The front of a mixing valve needs a cover that holds in the blended water and supports the temperature adjuster; cost matters, at 4,000 a year. From the body's 51 mm square face, the body offers a 36 mm bore, a 39 mm counterbore for a 2 mm O-ring, and four 1/4-20 threads on a 38 mm square for 14.3 mm screws. Ahead of the face stand nuts 29.9 mm wide to 6 mm and 26 mm to 12 mm, then a 21.5 mm sleeve to 30.5 mm, in returning water. A 12 mm wax bulb ends at 38.3 mm and must be stopped after 0.7 mm more. Its 7.8 mm tail slides and seals on a 1.5 mm O-ring in a 5.6 mm groove at 44.3 mm. A grooved brass insert, 9.5 mm across, occupies 48 to 73.5 mm and pushes outward with 170 N. Pressure is 860 kPa, 1,720 on test, at up to 82 °C.

Cast brass would need its spigot, tail bore and screw holes machined. Moulding in PPS-GF40 makes them all in one shot, with the brass insert held in the nose, and this plastic is suited to hot water. The insert's round grooves hold it against the 170 N, but nothing in them keys it against turning with the adjuster. So its designer is asked for a straight knurl on the 9.5 mm lands, 37 teeth at 0.8 mm pitch and 0.3 mm deep, cut before it is moulded in. The cap is drawn with its plastic filling the knurl.

The 35.8 mm spigot leaves 1.6 mm for the 2 mm O-ring, a 20% squeeze. The main walls are about 3 mm: on test, 1.72 × 14.7 / 2.8 = 9 MPa round the barrel at its thinnest. The flange is 7.5 mm deep but cored from behind to a 3.5 mm face with 2 mm ribs, so that it cools evenly.

Inside, a tube with an 8 mm bore guides the tail and squeezes its O-ring 20%. The tube's end stands at 39 mm and stops the bulb after 0.7 mm. A ring-shaped pocket round the tube avoids a thick lump.

On test, water pushes the cap off with 1,195 mm² × 1.72 = 2,055 N, over 500 N a screw. Creep under the heads has to be tested hot.

The part in FreeCAD (millimetres):

```python
"""Control cap. Z runs forward along the valve's axis; the body's face is at 19, so stations are the brief's distances plus 19."""

import math

import FreeCAD as App
import Part
from FreeCAD import Vector

FLANGE = 51
FLANGE_R = 6.5
FACE = 19
SCREW_SQUARE = 38
SCREW_HOLE = 6.8
CHAMBER_D = 36
BULB = (40.5, 57.3)
TAIL_D = 8
CAP_FACE, NOSE_END = 26.5, 92.5
CAP_WALL, CAP_RIB, SPIGOT_D, SPIGOT_END = 3.5, 2, CHAMBER_D - 0.2, 14.7
WARMER = 0.7  # the adjuster's travel from 29 C to 32.5 C, where hot water is shut by 34.5 C
CAP_OUT = [(17.5, CAP_FACE), (17.1, 53.3), (12.9, 55.8), (12.6, 74), (9.9, 74), (7.1, 76.5), (6.7, NOSE_END)]  # radius, station
CAP_BLENDS = (2.2, 1.5, 1.5, 2.2, 1, 2)
CAP_IN = [(15.8, SPIGOT_END), (15.6, 24), (14.3, 30), (13.9, 51.2), (9.8, 53.8), (9.5, 71), (6.6, 71), (6.4, BULB[1] + WARMER)]
INSERT_D, INSERT_START, INSERT_NECK, INSERT_GROOVES = 9.5, 67, 8.3, (79, 87)
KNURL_TEETH, KNURL_DEEP = 37, 0.3  # straight, 0.8 mm pitch; keys the insert against turning with the adjuster
SCREWS = [(x * SCREW_SQUARE / 2, y * SCREW_SQUARE / 2) for x in (-1, 1) for y in (-1, 1)]
DRAFT = math.tan(math.radians(1))
AXIS = Vector(0, 0, 1)


def rounded_wire(points, radii):
    """A closed wire through the points, each corner blended by its radius (0 leaves it sharp)."""
    corners = []
    for i, (point, radius) in enumerate(zip(points, radii)):
        if not radius:
            corners.append([point])
            continue
        before = (points[i - 1] - point).normalize()
        after = (points[(i + 1) % len(points)] - point).normalize()
        half = before.getAngle(after) / 2
        start = point + before * (radius / math.tan(half))
        middle = point + (before + after).normalize() * (radius / math.sin(half) - radius)
        end = point + after * (radius / math.tan(half))
        corners.append([start, middle, end])
    edges = []
    for i, corner in enumerate(corners):
        edges.append(Part.LineSegment(corners[i - 1][-1], corner[0]).toShape())
        if len(corner) == 3:
            edges.append(Part.Arc(*corner).toShape())
    return Part.Wire(edges)


def turned(points, rounds=()):
    """A solid of revolution about Z through (radius, height) points; rounds: (point, radius) of its blended corners."""
    radii = dict(rounds)
    section = rounded_wire([Vector(r, 0, z) for r, z in points], [radii.get(point, 0) for point in points])
    return Part.Face(section).revolve(Vector(0, 0, 0), AXIS, 360)


def rounded_square(size, radius, station):
    h = size / 2
    corners = [Vector(x, y, station) for x, y in ((-h, -h), (h, -h), (h, h), (-h, h))]
    return rounded_wire(corners, [radius] * 4)


def pocket_outline(station, inset):
    """The pocket on the +X side of the flange, between two ribs, with its outline drawn in by inset."""
    corner = 0.5
    r = corner - inset
    wall = FLANGE / 2 - CAP_RIB - corner
    boss = SCREW_HOLE / 2 + CAP_RIB + corner
    chamber = CHAMBER_D / 2 + CAP_RIB + corner
    rib = CAP_RIB / 2 + corner
    screw = Vector(SCREW_SQUARE / 2, SCREW_SQUARE / 2, 0)
    along = Vector(1, 1, 0).normalize()
    across = Vector(-1, 1, 0).normalize()

    # centres of the corner rounds: wall to boss, boss to rib, rib to chamber
    a = Vector(wall, screw.y - math.sqrt(boss**2 - (wall - screw.x) ** 2), 0)
    b = along * (screw.Length - math.sqrt(boss**2 - rib**2)) - across * rib
    c = along * math.sqrt(chamber**2 - rib**2) - across * rib

    rounds = []
    for centre, first, last in (
        (a, Vector(1, 0, 0), (screw - a) * (1 / boss)),
        (b, (screw - b) * (1 / boss), across),
        (c, across, c * (-1 / chamber)),
    ):
        rounds.append([centre + d * r for d in (first, (first + last).normalize(), last)])
    boss_middle = screw + (a + b - screw * 2).normalize() * (boss - r)

    # three points make an arc, two a line
    upper = [
        rounds[0],
        [rounds[0][2], boss_middle, rounds[1][0]],
        rounds[1],
        [rounds[1][2], rounds[2][0]],
        rounds[2],
    ]
    lower = [[Vector(p.x, -p.y, 0) for p in reversed(path)] for path in reversed(upper)]
    inner = [upper[-1][-1], Vector(chamber - r, 0, 0), lower[0][0]]
    outer = [lower[-1][-1], upper[0][0]]
    edges = []
    for path in [*upper, inner, *lower, outer]:
        path = [Vector(p.x, p.y, station) for p in path]
        curve = Part.Arc(*path) if len(path) == 3 else Part.LineSegment(*path)
        edges.append(curve.toShape())
    return Part.Wire(edges)


def make_insert():
    r, neck = INSERT_D / 2, INSERT_NECK / 2
    points = [(0, INSERT_START), (r, INSERT_START)]
    for station in INSERT_GROOVES:
        points += [(r, station - 1), (neck, station - 1), (neck, station + 1), (r, station + 1)]
    diamond = [(r + KNURL_DEEP, 0), (r, KNURL_DEEP), (r - KNURL_DEEP, 0), (r, -KNURL_DEEP), (r + KNURL_DEEP, 0)]
    groove = Part.Face(Part.makePolygon([Vector(x, y, INSERT_START) for x, y in diamond]))
    groove = groove.extrude(Vector(0, 0, NOSE_END - INSERT_START))
    knurl = [groove.rotated(Vector(0, 0, 0), AXIS, i * 360 / KNURL_TEETH) for i in range(KNURL_TEETH)]
    return turned([*points, (r, NOSE_END), (0, NOSE_END)]).cut(knurl)


root = (CAP_OUT[0][0] + 3, CAP_FACE)
outline = [(0, FACE), (root[0], FACE), root, *CAP_OUT, (0, NOSE_END)]
spigot = Part.makeCylinder(SPIGOT_D / 2, FACE - SPIGOT_END, Vector(0, 0, SPIGOT_END))
spigot = spigot.makeChamfer(0.4, [e for e in spigot.Edges if e.BoundBox.ZMax < SPIGOT_END + 0.1])

inset = (CAP_FACE - FACE) * DRAFT
flange = Part.makeLoft(
    [rounded_square(FLANGE, FLANGE_R, FACE), rounded_square(FLANGE - 2 * inset, FLANGE_R - inset, CAP_FACE)],
    True,
    True,
)
flange = flange.makeFillet(0.8, [e for e in flange.Edges if e.BoundBox.ZMin > CAP_FACE - 0.1])
cap = flange.fuse(turned(outline, zip(CAP_OUT, CAP_BLENDS))).fuse(spigot).removeSplitter()

# the flange is cored from behind
pocket_end = CAP_FACE - CAP_WALL
pocket = Part.makeLoft(
    [pocket_outline(FACE, 0), pocket_outline(pocket_end, (pocket_end - FACE) * DRAFT)],
    True,
    True,
)
cap = cap.cut([pocket.rotated(Vector(0, 0, 0), AXIS, angle) for angle in (0, 90, 180, 270)])

mouth = [(TAIL_D / 2 + 0.5, CAP_IN[-1][1]), (TAIL_D / 2, CAP_IN[-1][1] + 1), (TAIL_D / 2, INSERT_START), (0, INSERT_START)]
cap = cap.cut(turned([(0, SPIGOT_END), *CAP_IN, *mouth], zip(CAP_IN[3:7], (2, 3, 1, 1))))
cap = cap.cut(make_insert())

cap = cap.cut([Part.makeCone(SCREW_HOLE / 2 + 0.1, SCREW_HOLE / 2, CAP_FACE - FACE, Vector(x, y, FACE)) for x, y in SCREWS])

result = cap.removeSplitter()
Part.show(result)
```
